- Keep glue drips and fingers off a table slide 514 mm long. The table rides above this cover, and its carriage passes beneath.
- Datum: v sideways from the slide's centre, w up from the belt channel's floor.
- End plates, 125 mm wide with tops at w 27, carry it at both ends; their 3.4 mm holes are at v ±57, w 22.
- The moving carriage fills w up to 24 within v ±52, up to 17 within ±58.5, and w 2 to 8 out to ±74.5.
- Moving risers start at v ±64.5; the table's underside is at w 31.
- Nothing may support it between its ends.
- A hand leaning on it with 50 N must not press it onto the carriage.
- Solvent wipes; 600 a year.

The carriage comes out sideways below the cover, so the cover needs a closed roof with skirts, the same over its whole length. That is an extrusion: 6063-T6, sawn to 514 mm and anodised.

Roof and skirts are 2 mm thick. The roof's underside lies at w 25, 1 mm above the carriage. The skirts reach down to w 10, 2 mm above its wings, and their outer faces stay 2 mm inside the risers. A drip from the table therefore runs down outside the slide.

Under each edge of the roof runs a solid bar that takes an M3 screw at both ends and stiffens the section. The whole section has about 5,500 mm⁴. A load of 50 N at the middle bends the cover by 50 x 514³ / (48 x 69,000 x 5,500) = 0.37 mm. The roof itself dips by about 0.2 mm more, so the cover still clears the carriage.

The model, in CadQuery:

```python
"""Y cover."""

import cadquery as cq

PITCH = {3: 0.5, 4: 0.7, 5: 0.8, 6: 1, 8: 1.25}
RUN_OUT = 3
FLOOR = 5
Y_W = 125
Y_H = 32
Y_L = 514
Y_TOP = Y_H - FLOOR
SKIRT_W = 10
COVER_PORTS = [(-57, 22), (57, 22)]


def both_sides(half):
    """A whole outline from its right half."""
    return half + [(-y, z) for y, z in reversed(half)]


def tap(body, x, inward, spots, m, depth):
    """Cuts blind tapped holes into the end face at x; inward is the sign of their direction along X."""
    face = cq.Workplane("YZ", origin=(x, 0, 0)).pushPoints(spots)
    thread = face.circle(m / 2).extrude(inward * depth, combine=False)
    core = face.circle((m - PITCH[m]) / 2).extrude(inward * (depth + RUN_OUT * PITCH[m]), combine=False)
    return body.cut(thread).cut(core)


Y_COVER_SECTION = both_sides([
    (53.5, Y_TOP - 2),
    (53.5, 18.5),
    (Y_W / 2 - 2, 18.5),
    (Y_W / 2 - 2, SKIRT_W),
    (Y_W / 2, SKIRT_W),
    (Y_W / 2, Y_TOP),
])


def make_y_cover():
    cover = (
        cq.Workplane("YZ")
        .polyline(Y_COVER_SECTION)
        .close()
        .extrude(Y_L)
        .edges("|X")
        .filter(lambda e: abs(e.Center().y) < 54 and e.Center().z < 19)
        .fillet(2)
        .edges("|X and <Z")
        .fillet(0.5)
        .edges("|X and >Z")
        .fillet(1.5)
    )
    for x, inward in ((0, 1), (Y_L, -1)):
        cover = tap(cover, x, inward, COVER_PORTS, 3, 8)
    return cover


result = make_y_cover()
```
